Between the shaft of a hand coffee grinder and its conical burr sits a part that passes on the torque, up to 4 N·m in a jam, and also makes the grind setting click. The shaft has a 5 mm square with 0.2 mm corner radii; measured up from the burr's base, the burr has a recess 20 mm across and 2 mm deep, then a hexagon socket 12 mm across flats, with 1.5 mm corner radii, that ends at 10.3 mm. A spring presses the stack with 9 to 13 N onto a 22 mm dial, whose top face lies 1.5 mm below the burr's base and has eight round-bottomed notches, of 4 mm radius and 0.25 mm deep, 7 mm from the axis; everything slides apart by hand for washing, and 40,000 are made a year.

The part needs strength in a small square hole and a surface that can slide on the dial, so I mould it in nylon with 30% glass. The hole is 11.5 mm long. If its whole length bears, and each face from its middle to the corner, the pressure at the shaft's corners is about 50 MPa at 4 N·m. But the hole has 0.2 mm of play, so the shaft turns in it until only its corners touch, and draft opens the hole from the middle toward both ends. So the real peak is higher and should be tested.

The hexagon is 11.8 mm across flats and 8 mm high, which leaves 0.2 mm for sliding out and stops short of the socket's end. The flange, 19 mm across and 3.5 mm thick, fills the recess and stands 1.5 mm out of it to reach the dial.

Under the flange are four bumps, 0.2 mm high with the notches' 4 mm radius. Their flanks rise at 18°, steep enough to feel and low enough for the fingers to turn the dial past them against the spring.

CAD program (FreeCAD, mm):

```python
"""Driver, with z = 0 at the flange's underside, 1.5 mm below the burr's base."""

import math

import FreeCAD as App
import Part
from FreeCAD import Vector

click_r = 7
bumps = 4
bump_r = 4
bump_h = 0.2
driver_d = 19
driver_flange = 3.5
driver_af = 12
driver_corner = 1.5
driver_h = 11.5
key_play = 0.2
square_af = 5
square_corner = 0.2
draft = 0.6

Z = Vector(0, 0, 1)


def rounded_polygon(centres, radius, z):
    """A regular polygon with its corners rounded about the given centres."""
    n = len(centres)
    arcs = []
    for centre in centres:
        angle = math.degrees(math.atan2(centre.y, centre.x))
        arcs.append(
            Part.makeCircle(
                radius, centre + Z * z, Z, angle - 180 / n, angle + 180 / n
            )
        )
    edges = []
    for i, arc in enumerate(arcs):
        start = arc.valueAt(arc.LastParameter)
        following = arcs[(i + 1) % n]
        end = following.valueAt(following.FirstParameter)
        edges += [arc, Part.makeLine(start, end)]
    return Part.Wire(edges)


def drafted_prism(af, n, angle, corner, z, height, taper):
    """A rounded n-sided prism, af across flats at z, that narrows upwards if taper > 0."""
    r = (af / 2 - corner) / math.cos(math.pi / n)
    centres = []
    for i in range(n):
        a = math.radians(angle + 360 * i / n)
        centres.append(Vector(r * math.cos(a), r * math.sin(a), 0))
    end_corner = corner - height * math.tan(math.radians(taper))
    return Part.makeLoft(
        [
            rounded_polygon(centres, corner, z),
            rounded_polygon(centres, end_corner, z + height),
        ],
        True,  # solid
        True,  # ruled
    )


def drive_key(af, height):
    """The drafted hexagon by which the driver turns the cone."""
    corner = driver_corner + (af - driver_af) / 2
    return drafted_prism(af, 6, 0, corner, driver_flange, height, draft)


key = drive_key(driver_af - key_play, driver_h - driver_flange)
driver = Part.makeCylinder(driver_d / 2, driver_flange).fuse(key)

# click bumps
below = Part.makeBox(
    driver_d, driver_d, bump_r, Vector(-driver_d / 2, -driver_d / 2, -bump_r)
)
click_bumps = []
for i in range(bumps):
    a = 2 * math.pi * i / bumps
    centre = Vector(click_r * math.cos(a), click_r * math.sin(a), bump_r - bump_h)
    click_bumps.append(Part.makeSphere(bump_r, centre).common(below))

half_socket = drafted_prism(
    square_af + key_play, 4, 45, square_corner, driver_h / 2, driver_h / 2, -draft
)
socket = half_socket.fuse(half_socket.mirror(Vector(0, 0, driver_h / 2), Z))

result = driver.multiFuse(click_bumps).cut(socket)
Part.show(result)
```
